When a pool robot is lifted out, the water in its tub should run out through the floor. When the pump runs, the same openings must close by themselves, or it would draw water past the filters. A flap under the floor does both.

Interfaces, measured from a row of three pegs:

- Pegs: 36 mm apart, with shoulders 4.6 mm in diameter and 0.8 mm high.
- Openings: three slots, each 6 mm wide and 88 mm long, parallel to the row and centred on it. They lie 4 to 10, 14 to 20 and 24 to 30 mm from it.
- A bar 7 mm wide and 96 mm long is screwed over the row, down onto the shoulders.
- Suction inside the tub is about 1 kPa; when lifted, about 100 mm of water stands over the slots.
- Chlorinated or salt water.
- 24,000 pieces a year.

A flap that opens under its own head of water and shuts under slight suction wants to be thin and soft, so it is 1 mm EPDM sheet, which lasts in chlorine. The shape is flat, and a steel-rule die cuts outline and holes in one stroke.

It is 39 × 100 mm. From the pegs it reaches 34 mm, 4 past the last slot, and it overlaps the slots' ends by 6 mm, so suction pulls it onto a full rim. The slots are only 6 mm wide, so the sheet is not drawn into them.

Behind the pegs 5 mm remain for the bar to hold. Three 4.8 mm holes fit over the shoulders. These stop the bar at 0.8 mm, so the rubber is squeezed by a fifth and no more, however hard the screws are driven. The free part bends beside the bar. The corners have a 4 mm radius.

The model, in FreeCAD:

```python
"""Drain flap."""

import FreeCAD as App
import Part
from FreeCAD import Vector

SHEET_T = 1
SHEET_R = 4
FLAP_PITCH = 36
FLAP_EDGE = 5
FLAP_HOLE = 4.8
DRAIN_FLAP = (34, 100)


def flap(reach, length):
    """A rubber flap that is clamped along one edge."""
    sheet = Part.makeBox(reach + FLAP_EDGE, length, SHEET_T, Vector(-FLAP_EDGE, -length / 2, 0))
    corners = [e for e in sheet.Edges if e.BoundBox.ZLength > SHEET_T / 2]
    sheet = sheet.makeFillet(SHEET_R, corners)
    holes = [
        Part.makeCylinder(FLAP_HOLE / 2, SHEET_T + 2, Vector(0, y, -1))
        for y in (-FLAP_PITCH, 0, FLAP_PITCH)
    ]
    return sheet.cut(holes)


result = flap(*DRAIN_FLAP)
Part.show(result)
```
